Please design the carrier that joins a punch to the ram of a hand-operated turret press. Heights are from the upper turret's underside.

- Turret: vertical bore 33 mm, 37 mm long, 133 mm from the turret's axis.
- Ram: 42 mm across, with a T-slot 29 wide and 5 high above a mouth 18 wide and 5 deep. The slot's roof is at 47.4 mm when down, 17 mm higher when up. Waiting carriers swing through the raised slot.
- Punch: shank 16 x 23 mm, collar 25 mm, 6 mm cross pin 12 mm above the collar. Ram down, the collar's top is at -27.6 mm. Reground punches get a 1.5 mm ring on the collar.
- Wedge: round-nosed, 12 mm, at 22 mm height. A spring pushes it outward with at least 52 N; it retracts 12 mm. It must raise the carrier and hold it level with the raised slot.

Loads: 59 kN down, 12 kN up. Die clearance is 0.15 mm a side. Yearly need: 2,400.

A T-head lets the ram push and pull, yet slides in sideways as the turret turns. The carrier is turned and milled from 16MnCr5, then case-hardened and ground for its sliding faces.

- **Body:** 32.98 mm, so its play takes little of the die clearance. The length is 47.4 + 27.6 = 75 mm.
- **Head:** 30 mm round would jam in the 29 mm slot, so flats bring it to 23 mm. It is 4 mm thick, with bevels that lead it in.
- **Neck:** 14 mm leaves 2 mm a side in the mouth; the turning path strays 21² / (2 × 133) = 1.7 mm. Full force gives 59,000 / 154 = 383 MPa in compression.
- **Ramp:** 30° and 11.5 mm deep, so 19.9 mm high, longer than the stroke. The wedge lifts with 52 × tan 30° = 30 N before friction, until the ramp's lower end stops on it.
- **Punch seat:** 24 mm deep, so the collar takes the force. Cross holes at 12 and 10.5 mm serve new and shimmed punches; set at right angles, they stay separate in the wall.

The part in FreeCAD (millimetres):

```python
"""Punch carrier. The sprung wedge keys it, and lifts it by the ramp from any point of the stroke until the ramp's lower end meets the wedge.

The origin lies in the middle of the carrier's lower end, where the punch's collar bears; +X points away from the turret's axis.
The press's own heights, such as UPPER_SOCKET_Z, count from the floor, with the upper turret's underside at 862."""

import math
import FreeCAD as App
import Part
from FreeCAD import Vector

CLOSE = 0.02  # play of the guides that line up punch and die, off the shaft, which is ground to suit its bore
UNDERCUT = 0.6
ROOT_R = 1
RAM_X = -195
FULCRUM_X, FULCRUM_Z = RAM_X - 8, 1114
RAM_PIN_X = RAM_X + 3  # behind the ram's axis, so that the link's side thrust doesn't cock the ram
PINION_TEETH = 12
SECTOR_TEETH = 76
MESH_ANGLE = -4.5
LEVER_ANGLE = 39.5
LEVER_SWING = 228
SECTOR_ANGLE = MESH_ANGLE + (MESH_ANGLE + 45 - LEVER_ANGLE) * PINION_TEETH / SECTOR_TEETH  # a gap of the pinion lies 135 degrees from the lever
CRANK = 37
CRANK_ANGLE = -65
LINK_L = 74
RAM_PIN_H = 96
RAM_SLOT_H = 5
UPPER_SOCKET_Z = 884
CARRIER_D, CARRIER_L, CARRIER_HEAD_D, CARRIER_HEAD_T, NECK_D, NECK_L = 33, 75, 30, 4, 14, 10
HEAD_FLATS, HEAD_LEAD = 23, (2, 1.2)  # the bevels lead a head into the ram's slot
SHANK_D = 16
SHANK_L = 23
PUNCH_PIN_D = 6
PUNCH_PIN_Z = 12
PUNCH_SHIM = 1.5  # a sharpened punch gets a DIN 988 ring 16 x 22 on its collar, and is pinned in the carrier's lower cross hole
RAMP_DEPTH, RAMP_ANGLE = 11.5, 30  # the carrier's ramp is longer than the stroke
WEDGE_D = 12
X, Y, Z = Vector(1, 0, 0), Vector(0, 1, 0), Vector(0, 0, 1)
SIDES = (-1, 1)


def polar(r, angle):
    return Vector(r * math.cos(math.radians(angle)), r * math.sin(math.radians(angle)), 0)


def toggle(swing):
    """The link's upper pin (x, z) and the height of its lower pin, with the lever thrown back by swing."""
    pin = Vector(FULCRUM_X, FULCRUM_Z, 0) + polar(CRANK, SECTOR_ANGLE + CRANK_ANGLE + swing * PINION_TEETH / SECTOR_TEETH)
    return pin, pin.y - math.sqrt(LINK_L ** 2 - (pin.x - RAM_PIN_X) ** 2)


RAM_PIN_Z = toggle(0)[1]
STROKE = toggle(LEVER_SWING)[1] - RAM_PIN_Z
STRIKE_Z = RAM_PIN_Z - RAM_PIN_H  # the roof of the ram's slot
CARRIER_LIFT = STROKE - (RAM_SLOT_H - CARRIER_HEAD_T) / 2  # the wedges hold idle heads level with the raised slot's middle


def half_section(*points):
    """The outline (r, z) of a piece that is turned about Z; a third number rounds that corner, which must be square."""
    corners = [Vector(point[0], 0, point[1]) for point in points]
    radii = [point[2] if len(point) == 3 else 0 for point in points]
    ways, ends = [], []
    for i, corner in enumerate(corners):
        back = (corners[i - 1] - corner).normalize()
        on = (corners[(i + 1) % len(corners)] - corner).normalize()
        ways.append(back + on)
        ends.append((corner + back * radii[i], corner + on * radii[i]))
    edges = []
    for i, (start, end) in enumerate(ends):
        edges.append(Part.LineSegment(ends[i - 1][1], start).toShape())
        if radii[i]:
            middle = corners[i] + ways[i] * (radii[i] * (1 - math.sqrt(0.5)))
            edges.append(Part.Arc(start, middle, end).toShape())
    return Part.Face(Part.Wire(edges))


CARRIER_NECK_Z, PUNCH_SEAT_L = CARRIER_L - CARRIER_HEAD_T - NECK_L, SHANK_L + 1
RAMP_FOOT = Vector(RAMP_DEPTH - CARRIER_D / 2, 0, UPPER_SOCKET_Z - (STRIKE_Z + CARRIER_LIFT - CARRIER_L))  # where the tip of the wedge holds an idle carrier
RAMP_RUN = Vector(-1, 0, 1 / math.tan(math.radians(RAMP_ANGLE))) * (RAMP_DEPTH + 2)  # from there out into the open
PUNCH_PIN_HOLES = [(Y, PUNCH_PIN_Z), (X, PUNCH_PIN_Z - PUNCH_SHIM)]  # for a new punch, and for a shimmed one


def carrier_blank():
    r, head, seat = (CARRIER_D - CLOSE) / 2, CARRIER_HEAD_D / 2, SHANK_D / 2
    under, (run, rise) = CARRIER_L - CARRIER_HEAD_T, HEAD_LEAD
    section = half_section((seat, 0.5), (seat + 0.5, 0), (r - 1, 0), (r, 2), (r, CARRIER_NECK_Z - 1), (r - 1, CARRIER_NECK_Z), (NECK_D / 2, CARRIER_NECK_Z, ROOT_R),
                           (NECK_D / 2, under, ROOT_R), (head - run, under), (head, under + rise), (head, CARRIER_L - rise), (head - run, CARRIER_L),
                           (0, CARRIER_L), (0, PUNCH_SEAT_L), (seat, PUNCH_SEAT_L, UNDERCUT))
    return section.revolve(Vector(0, 0, 0), Z, 360)


r = WEDGE_D / 2
foot = RAMP_FOOT - X * r
carrier = carrier_blank()

# the ramp: a groove with a round floor
carrier = carrier.cut(Part.makeSphere(r, foot, Y))
for way in (RAMP_RUN, X * RAMP_RUN.x):
    groove = Part.makeCylinder(r, way.Length, foot, way)
    carrier = carrier.cut(groove.rotated(foot, way, 180))  # keeps the seam out of the floor
corners = [corner - Y * r for corner in (foot, foot + RAMP_RUN, foot + X * RAMP_RUN.x)]
opening = Part.Face(Part.makePolygon(corners + corners[:1]))
carrier = carrier.cut(opening.extrude(Y * WEDGE_D))

for side in SIDES:
    corner = Vector(side * HEAD_FLATS - HEAD_FLATS / 2, -CARRIER_D / 2, CARRIER_L - NECK_L / 2)
    carrier = carrier.cut(Part.makeBox(HEAD_FLATS, CARRIER_D, NECK_L, corner))
for way, z in PUNCH_PIN_HOLES:
    carrier = carrier.cut(Part.makeCylinder(PUNCH_PIN_D / 2, CARRIER_D, Z * z - way * (CARRIER_D / 2), way))

result = carrier.removeSplitter()
Part.show(result)
```
